Needed: 40,000 a year of the gear that turns a toy-size gearmotor's drive through a right angle and passes it on. It is greased and enclosed.

Datum: the gear's underside, on its own axis, mm.

- It spins at 1,080 rpm on a fixed 2 mm steel pin, on a boss and a rim pad below.
- Driver: an acetal pinion of 8 teeth, module 0.5, 20 degrees, tip radius 2.65, root radius 1.6. Its axis crosses this one squarely at height 4.0. Its teeth span 6.0 to 10.5 from this axis. Reduction here: 4 to 1.
- Driven: an acetal gear of 36 teeth, module 0.5, profile shift -0.3, on a parallel axis 12 away, from height 2.7 to 5.2. Reduction: 3 to 1.
- The next gear on the pin starts at height 7.1.
- Stall: 10 mN m.

Both mating gears are acetal, so this one is nylon (PA6), which runs better against acetal than acetal on itself. Moulding makes both sets of teeth in one piece.

The 4 to 1 step needs 32 face teeth. They stand on a 17.8 mm disc, from height 1.25 to 2.25. That leaves 0.1 mm under the pinion's tips and 0.45 mm below the 36-tooth gear that sweeps over them. The teeth have straight flanks and are only 1.05 mm long. Over that length their pitch runs from 1.53 to 1.74 mm against the pinion's 1.57, so a longer face would match worse.

The 3 to 1 step needs 12 teeth, with a profile shift of +0.3 to match the mate. They run up to 5.5 mm, past the mate's face. At stall they carry 10 / 3 = 3.3 N, about 8 MPa at the root. Above them a plain 4.6 mm boss reaches 7.0 mm and leaves 0.1 mm of end play. The bore is 2.12 mm.

The part in build123d (millimetres):

```python
"""Crown gear."""

import math
from build123d import *

UP = (Align.CENTER, Align.CENTER, Align.MIN)
SIDES = (1, -1)  # left, right
PIN_D = 2
PIN_BOSS = 4.6
BORE_PLAY = 0.12
MODULE, PRESSURE_ANGLE, THINNING, END_PLAY = 0.5, 20, 0.05, 0.1
CROWN_TEETH, CROWN_D, CROWN_BORE, CROWN_TIP_W, CROWN_ROOT_W = 32, 17.8, 15.6, 0.38, 1.08
CROWN_Z = -4
CROWN_ROOT_Z = -2.75
CROWN_TIP_Z = -1.75
STAGES = ((12, 36, 0.3), (16, 32, 0.15), (16, 32, 0.15))  # driver, driven, the driver's shift
FIRST_Z = -1.3
FIRST_W = 2.5
SECOND_Z = 3.1


def polar(radius, degrees):
    return radius * math.cos(math.radians(degrees)), radius * math.sin(math.radians(degrees))


def bore_for_pin(depth, play=BORE_PLAY):
    Cylinder((PIN_D + play) / 2, depth, align=UP, mode=Mode.SUBTRACT)
    Cone((PIN_D + play) / 2 + 0.3, (PIN_D + play) / 2 - 0.1, 0.4, align=UP, mode=Mode.SUBTRACT)


def involute(teeth, shift, addendum=1.0):
    """A spur gear's outline, with one tooth on +x."""
    angle = math.radians(PRESSURE_ANGLE)
    pitch_r = MODULE * teeth / 2
    base_r, tip_r, root_r = pitch_r * math.cos(angle), pitch_r + MODULE * (addendum + shift), pitch_r - MODULE * (1.2 - shift)
    thickness = MODULE * (math.pi / 2 + 2 * shift * math.tan(angle)) - THINNING

    def half_angle(r):
        roll = math.acos(min(base_r / r, 1))
        return math.degrees(thickness / 2 / pitch_r + math.tan(angle) - angle - math.tan(roll) + roll)

    start_r = max(base_r, root_r)
    flank = (start_r, 0.6 * start_r + 0.4 * tip_r, tip_r)
    step, foot = 360 / teeth, half_angle(root_r)
    with BuildSketch(mode=Mode.PRIVATE) as outline:
        with BuildLine():
            for at in (k * step for k in range(teeth)):
                for way in SIDES:
                    ThreePointArc(*[polar(r, at + way * half_angle(r)) for r in flank])
                    if root_r < base_r:
                        Line(polar(root_r, at + way * foot), polar(base_r, at + way * foot))
                Line(polar(tip_r, at - half_angle(tip_r)), polar(tip_r, at + half_angle(tip_r)))
                ThreePointArc(polar(root_r, at + foot), polar(root_r, at + step / 2), polar(root_r, at + step - foot))
        make_face()
    return outline.sketch


def driver(stage):
    return involute(STAGES[stage][0], STAGES[stage][2], 0.9)


web, tip = CROWN_ROOT_Z - CROWN_Z, CROWN_TIP_Z - CROWN_Z
height = SECOND_Z - END_PLAY - CROWN_Z
with BuildPart(mode=Mode.PRIVATE) as tooth:
    with BuildSketch(Plane.YZ.offset(CROWN_BORE / 2)):
        Polygon((-CROWN_ROOT_W / 2, web), (CROWN_ROOT_W / 2, web), (CROWN_TIP_W / 2, tip), (-CROWN_TIP_W / 2, tip), align=None)
    extrude(amount=(CROWN_D - CROWN_BORE) / 2 - 0.05)
with BuildPart() as crown:
    Cylinder(CROWN_D / 2, web, align=UP)
    with PolarLocations(0, CROWN_TEETH):
        add(tooth.part)
    extrude(driver(0), FIRST_Z + FIRST_W + 0.3 - CROWN_Z)
    Cylinder(PIN_BOSS / 2, height, align=UP)
    bore_for_pin(height)

result = crown.part
```
